- 300 a year, for the column drive of a palletizing robot.
- The gear takes the motor's turning to a hollow shaft, through which cables rise.
- Pinion: 20 teeth, module 2.5, 20° pressure angle, 24 mm wide; centres 132.5 mm apart.
- Hollow shaft: flange 140 mm across, with a spigot of 99.96 mm diameter, 6 mm high, and six M8 threads on a 122 mm circle. The flange's face is the datum.
- Room: a chamber 232 mm in diameter; a part that turns at another speed lies 22 mm above the datum.
- Torque: 224 N m at the drive's peak, 310 N m when the motor's brake stops it.
- Speed: up to 700 rpm, both ways, in grease.

The centre distance and the pinion settle the teeth: 2 × 132.5 / 2.5 − 20 = 86. The tip diameter is 220 mm, which leaves 6 mm all round in the chamber.

A brake stop puts 310 N m / 0.1075 m = 2.9 kN on the teeth. At 20 mm width that is roughly 130 MPa of root bending. The flanks run at nearly 8 m/s in both directions, so wear matters more, and 16MnCr5 is case-hardened after hobbing. Hardening moves the metal a little; the 100 mm bore and the seating face are therefore ground afterwards, as they centre and square the gear.

Only 2 mm remain above the 20 mm wide gear. The six M8 heads are sunk 8.5 mm, half a millimetre below the face, with 11.5 mm of steel under them. Each tooth is 0.12 mm thinner at the pitch circle, for backlash.

The part in CadQuery (millimetres):

```python
"""Centre gear."""

import math
import cadquery as cq

CLEARANCE = {3: 3.4, 4: 4.5, 5: 5.5, 6: 6.6, 8: 9, 10: 11, 12: 13.5, 16: 17.5}
COUNTERBORE = {6: 11, 8: 14, 10: 17, 12: 19, 16: 26}


def polar(r, angle):
    return r * math.cos(math.radians(angle)), r * math.sin(math.radians(angle))


def ring(pcd, count, first=0):
    return [polar(pcd / 2, first + 360 * k / count) for k in range(count)]


GEAR_MODULE, GEAR_TEETH, BACKLASH = 2.5, 86, 0.12
GEAR_WIDTH = 20
GEAR_BORE = 100
GEAR_SUNK = 8
GEAR_BOLTS = (8, ring(122, 6))  # size, points


def gear_outline(teeth):
    """Involute teeth, 20 degrees, with a tooth on +x."""
    pitch = GEAR_MODULE * teeth / 2
    base, tip, root = pitch * math.cos(math.radians(20)), pitch + GEAR_MODULE, pitch - 1.25 * GEAR_MODULE
    involute = lambda r: math.degrees(math.tan(math.acos(min(base / r, 1))) - math.acos(min(base / r, 1)))
    half = lambda r: 90 / teeth - math.degrees(BACKLASH / 2 / pitch) + involute(pitch) - involute(r)
    outline = cq.Workplane("XY").moveTo(*polar(root, -half(root)))
    for k in range(teeth):
        mid, after = 360 * k / teeth, 360 * (k + 1) / teeth
        rise, fall = ([polar(r, mid + s * half(r)) for r in (root, pitch, tip)] for s in (-1, 1))
        outline = (
            outline.threePointArc(rise[1], rise[2])
            .lineTo(*fall[2])
            .threePointArc(fall[1], fall[0])
            .lineTo(*polar(root, after - half(root)))
        )
    return outline.close()


bolt_size, bolt_points = GEAR_BOLTS

gear = (
    gear_outline(GEAR_TEETH)
    .extrude(GEAR_WIDTH)
    .faces(">Z")
    .workplane(origin=(0, 0, GEAR_WIDTH))
    .hole(GEAR_BORE)
)

# both rims of the bore, whose centres lie on the axis
gear = gear.edges(cq.selectors.BoxSelector((-1, -1, -1), (1, 1, GEAR_WIDTH + 1))).chamfer(1)

gear = (
    gear.faces(">Z")
    .workplane(origin=(0, 0, GEAR_WIDTH))
    .pushPoints(bolt_points)
    .cboreHole(CLEARANCE[bolt_size], COUNTERBORE[bolt_size], GEAR_SUNK + 0.5)
)

result = gear
```
